- Two of these hold down a rover's battery and stop it along the rover. A tray stops it across.
- Battery: 160 mm long under the strap, 160 high, 150 wide, 6.8 kg, with a hard plastic case, its edges chamfered by 3 mm.
- It stands on a foam pad of 146 x 156 mm, 8 mm thick when free, which should be pressed to between 5 and 6 mm.
- Datum: the tray's floor, on which pad and straps stand. M5 threads lie 96 mm to each side of the battery's middle.
- The box's lid is 173 mm above the tray's floor.
- Shocks of 3 g in any direction: 200 N, shared by both straps.
- Inside a closed box. The battery comes out for service with one hand tool.
- 50 a year.

A fixed height does the clamping here. The strap's inside is 165.5 mm high, so tightening its feet presses the pad from 8 to 5.5 mm. Nobody has to judge the tension, and the foam keeps pushing the battery up against the strap.

Each strap is a 25 mm strip of 5052-H32, 2.28 mm thick, laser cut and bent four times, feet first. Its top ends at 167.8 mm, 5 mm under the lid. Inside it is 161 mm long, which leaves 1 mm for the case's tolerance.

An upward shock puts 50 N in each leg, on top of the pad's push. A soft foam that presses with 30 kPa at 5.5 mm pushes with 683 N; less the battery's weight of 67 N, that is 154 N a leg, so each carries 204 N. The leg stands 14 mm from its screw, and the foot bends with 2.9 N m, about 135 MPa. The sheet yields at 160 MPa or more, so the pad's foam must not press with more than 30 kPa at 5.5 mm. A shock along the rover pushes the battery's lower edge against the leg close to the foot, where the leg is stiffest.

One M5 screw in each foot is all that has to come out.

The model, in CadQuery:

```python
"""Battery strap."""

import cadquery as cq

CLEAR = {3: 3.4, 4: 4.5, 5: 5.5, 6: 6.6, 8: 9}
BATTERY = (150, 160, 160)
BATTERY_PAD_SET = 5.5
STRAP_W = 25
STRAP_T = 2.28
STRAP_SCREW_Y = 96
STRAP_END = 105
STRAP_SPAN, STRAP_H = BATTERY[1] + 1, BATTERY[2] + BATTERY_PAD_SET


def mirrored(half):
    """Corners of an outline's other half."""
    return [(-x, y) for x, y in half[::-1]]


small, large, inner, outer, top = STRAP_T, 2 * STRAP_T, STRAP_SPAN / 2, STRAP_SPAN / 2 + STRAP_T, STRAP_H + STRAP_T
under = [(STRAP_END, 0), (inner, 0), (inner, STRAP_H)]
over = [(outer, top), (outer, STRAP_T), (STRAP_END, STRAP_T)]

strap = (
    cq.Workplane("YZ")
    .polyline(under + mirrored(under) + mirrored(over) + over)
    .close()
    .extrude(STRAP_W / 2, both=True)
)

# Bends: small radius inside, large radius outside
strap = (
    strap.edges("|X")
    .filter(lambda e: abs(e.Center().y) < STRAP_END - 1 and STRAP_T / 2 < e.Center().z < top - STRAP_T / 2)
    .fillet(small)
)
strap = (
    strap.edges("|X and (>Z or <Z)")
    .filter(lambda e: abs(e.Center().y) < STRAP_END - 1)
    .fillet(large)
)

# Screw holes
holes = (
    cq.Workplane("XY")
    .pushPoints([(0, -STRAP_SCREW_Y), (0, STRAP_SCREW_Y)])
    .circle(CLEAR[5] / 2)
    .extrude(2 * STRAP_T)
)

result = strap.cut(holes)
```
